At both ends of a servo motor's core, coils of 0.8 mm wire turn round the teeth. This part insulates them there and holds their shape.

- Datum: the core's end face. It may lie 0.3 mm off, as the stack varies.
- Nine teeth, 8 mm wide, at 50° and every 40°; tip backs at 20 from the axis, slot floors at 35.9, mouths 3.2 wide.
- Slot liners stand 3 mm out of the core, with lips behind the tips.
- Coils lie from 22.6 to 35.3 along each tooth; their ends are 5.5 high.
- The rotor, 36.6 across, passes through.
- An earthed ring of 79 bore surrounds the part's foot, and the walls of the earthed end shields come closer: 75.5 across at 12.4 from the core. Wire must keep 3 mm of way to metal.
- At one end a wire carrier, 72.3 across, rests above the coils.
- 600 V, winding at 150 °C, resin dip.
- 40,000 a year.

Wire pulled over a steel tooth would cut its enamel, so each tooth gets a cap with edges of R1.6, twice the wire's diameter. PPS-GF40 bears 150 °C and fills the thin walls in the mould.

The base is 3.3 mm thick: the 3 mm way plus the 0.3 mm by which the stack varies. It surrounds the liners' cuffs. The caps rise to 4.9 mm and are hollow underneath, which leaves a skin of 2 mm.

Two walls hold the coil ends. A guide at each tooth, 12.8 mm wide and ending at radius 22.6, keeps the turns back from the tip. It rises to 10.8 mm, just above the coils, and bears the carrier. A fence round the outside, 74.7 mm across and 1.15 thick, rises to 12.4 mm and surrounds the carrier. It also keeps the coils' way to the end shields: straight across that would be only about 2.5 mm, but over the fence it is 2.2 up to its edge, 1 across its top and 0.5 to the wall, 3.7 mm in all. The 38.4 mm bore stays clear of the rotor. Caps and walls all point one way, so the mould needs no slides.

CAD program (CadQuery, mm):

```python
"""End insulator. It lies round the liners' cuffs; each tooth has a cap with round edges, and a guide that keeps the turns back from the tooth's tip."""

import math
import cadquery as cq

DRAFT = 0.6  # outside walls
CORE_DRAFT, CAST_R = 1.5, 0.8
STACK_TOLERANCE = 0.3  # stator and rotor are stacked to height, with a sheet more or less as the strip runs thin or thick
WIRE_D = 0.8
TEETH, FIRST_TOOTH = 9, 50
BORE_D, TOOTH_W, TIP_BACK, SLOT_MOUTH, SLOT_R = 37.6, 8, 20, 3.2, 0.5
SLOT_FLOOR, FLOOR_TILT, FLOOR_R = 35.9, 7, 5  # the floor has two facets, each tilted toward its tooth
CREEPAGE = 3  # the least way from the winding to earthed metal, for a 600 V link
INSULATOR_T, WIRE_BEND_R = CREEPAGE + STACK_TOLERANCE, 2 * WIRE_D  # beside the liner's cuff, and the edges that the wire is bent over
CAP_H = INSULATOR_T + WIRE_BEND_R
INSULATOR_BORE, INSULATOR_D, CAP_SKIN = 38.4, 74.7, 2
FENCE_T, GUIDE_W = 1.15, 12.8  # the walls that hold the coil ends
COIL_FROM = 22.6
COIL_END = 5.5
GUIDE_H, FENCE_H = CAP_H + COIL_END + 0.4, CAP_H + COIL_END + 2


def turned(x, y, angle):
    c, s = math.cos(math.radians(angle)), math.sin(math.radians(angle))
    return x * c - y * s, x * s + y * c


def swung(corners, angle):
    return [(*turned(x, y, angle), *rest) for x, y, *rest in corners]


def mirrored(corners):
    return [(x, -y, *rest) for x, y, *rest in corners[::-1]]


def both_sides(corners):
    return corners + mirrored(corners)


def lean(height, angle=CORE_DRAFT):
    return height * math.tan(math.radians(angle))


def figure(corners, z=0):
    """A closed outline at height z, through corners (x, y) or (x, y, radius)."""
    outline = cq.Workplane("XY", origin=(0, 0, z))
    for i, (x, y, *rest) in enumerate(corners):
        corner, radius = cq.Vector(x, y), rest[0] if rest else 0
        start = corner
        if radius:
            back = (cq.Vector(*corners[i - 1][:2]) - corner).normalized()
            ahead = (cq.Vector(*corners[(i + 1) % len(corners)][:2]) - corner).normalized()
            half_angle = back.getAngle(ahead) / 2
            reach = radius / math.tan(half_angle)
            start, end = corner + back * reach, corner + ahead * reach
            middle = corner + (back + ahead).normalized() * (radius / math.sin(half_angle) - radius)
        outline = outline.lineTo(start.x, start.y) if i else outline.moveTo(start.x, start.y)
        if radius:
            outline = outline.threePointArc((middle.x, middle.y), (end.x, end.y))
    return outline.close()


TOOTH_ANGLES = [FIRST_TOOTH + 360 * k / TEETH for k in range(TEETH)]
HALF_PITCH = 180 / TEETH


def slot_corners(inset=0, radius=SLOT_R):
    """The corners of a slot that lies along +x: under a tooth's tip, at its root, in the floor's middle, and back by the next tooth."""
    side, floor, slant = TOOTH_W / 2 + inset, SLOT_FLOOR - inset, math.radians(HALF_PITCH - FLOOR_TILT)
    flank = swung([(TIP_BACK + inset, side, radius), ((floor - side * math.sin(slant)) / math.cos(slant), side, radius)], -HALF_PITCH)
    return [*flank, (floor / math.cos(math.radians(FLOOR_TILT)), 0, FLOOR_R - inset), *mirrored(flank)]


def behind_tip(inset, across):
    """In a slot that lies along +x: the x of the place that lies inset behind a tooth's tip, and so far across from the slot's middle."""
    slant = math.radians(HALF_PITCH)
    return (TIP_BACK + inset - across * math.sin(slant)) / math.cos(slant)


def slot_outline(inset=0):
    side = SLOT_MOUTH / 2 - inset
    mouth = [(BORE_D / 2 - 2, -side, 0.3), (behind_tip(inset, side), -side, 0.3 + inset)]
    return [*mouth, *slot_corners(inset, SLOT_R - inset), *mirrored(mouth)]


rim, fence, half, guide = INSULATOR_D / 2, INSULATOR_D / 2 - FENCE_T, TOOTH_W / 2, COIL_FROM - FENCE_T
taper = lean(FENCE_H - INSULATOR_T, DRAFT)
base_taper = lean(INSULATOR_T, 1)  # the base narrows toward z = 0

# the base ring and its fence
insulator = (
    cq.Workplane("XZ")
    .polyline([
        (INSULATOR_BORE / 2 + base_taper, 0),
        (rim - base_taper, 0),
        (rim, INSULATOR_T),
        (rim - taper, FENCE_H),
        (fence + taper, FENCE_H),
        (fence, INSULATOR_T),
        (INSULATOR_BORE / 2, INSULATOR_T),
    ])
    .close()
    .revolve(360, (0, 0, 0), (0, 1, 0))
)

# one slot, cap, guide and pocket, along +x
slot = figure(slot_outline(-base_taper)).extrude(INSULATOR_T, taper=1)

bend = WIRE_BEND_R * (1 - math.sqrt(0.5))
cap = (
    cq.Workplane("YZ", origin=(guide, 0, 0))
    .moveTo(-half, INSULATOR_T)
    .lineTo(half, INSULATOR_T)
    .threePointArc((half - bend, CAP_H - bend), (half - WIRE_BEND_R, CAP_H))
    .lineTo(-half + WIRE_BEND_R, CAP_H)
    .threePointArc((-half + bend, CAP_H - bend), (-half, INSULATOR_T))
    .close()
    .extrude(rim - FENCE_T / 2 - guide)
)

wall = figure(
    both_sides([(guide - 0.05, -GUIDE_W / 2), (COIL_FROM, -GUIDE_W / 2, 0.5)]), INSULATOR_T
).extrude(GUIDE_H - INSULATOR_T, taper=DRAFT)

pocket = (
    figure(both_sides([(COIL_FROM, CAP_SKIN - half, 1.2), (fence - 1, CAP_SKIN - half, 1.2)]))
    .extrude(CAP_H - CAP_SKIN, taper=CORE_DRAFT)
    .faces(">Z")
    .edges()
    .fillet(CAST_R)
)

for angle in TOOTH_ANGLES:
    insulator = insulator.cut(slot.rotate((0, 0, 0), (0, 0, 1), angle + HALF_PITCH))
for angle in TOOTH_ANGLES:
    insulator = (
        insulator
        .union(cap.rotate((0, 0, 0), (0, 0, 1), angle))
        .union(wall.rotate((0, 0, 0), (0, 0, 1), angle))
        .cut(pocket.rotate((0, 0, 0), (0, 0, 1), angle))
    )

result = insulator
```
